The two plastic halves of a robot's head meet at a seam, and a snap-on cap covers the back of it. Under the cap, something inside must tie the halves together at two places. Design that piece; 600 a year.

- Each half is 3 mm thick there and has one countersunk hole for an M3 x 8 screw, 10 mm from the seam. The two holes lie in line across it.
- The screws go in from outside, and nobody can hold a nut inside.
- An opening's edge runs 6.5 mm from the line of the holes, and the cap's catches reach 0.7 mm past it.
- It only has to keep the seam shut while the robot is handled; the shells are also screwed at the ears.
- It must survive repeated opening.

Nobody can reach a nut, so the link itself must hold the thread. In a plastic link the thread would wear with repeated opening; aluminium sheet is a cheap way to get a lasting one.

At 4 mm thick it gives an M3 screw eight turns. The 8 mm screw passes 3 mm of shell and still reaches right through the link. The threads are 20 mm apart, one for each half, so the link can stay on one shell while the other comes off.

The outline is a plain rounded bar, 30 x 9 mm. Half its width is 4.5 mm, which stays 1.3 mm clear of the cap's catches. The ends reach 5 mm past the screws' centres and leave 3.5 mm of metal beyond each thread. The laser cuts the outline, the threads are made in a jig, and tumbling takes off the burrs.

The model, in CadQuery:

```python
"""Shell link."""

import cadquery as cq


def pair(x, y=0):
    return [(-x, y), (x, y)]


LINK = (30, 9, 4)
LINK_SCREW = 10

LINK_TAPS = [(3, pair(LINK_SCREW))]


def make_shell_link():
    outline = cq.Workplane("XY").slot2D(*LINK[:2])
    return plate(outline, LINK[2], [], LINK_TAPS)


def plate(outline, thickness, holes, taps=()):
    """A flat plate on z = 0 with through holes (diameter, places) and tapped ones (size, places)."""
    part = outline.extrude(thickness)
    for d, places in [*holes, *taps]:
        part = part.cut(cq.Workplane("XY").pushPoints(places).circle(d / 2).extrude(thickness))
    return part


result = make_shell_link()
```
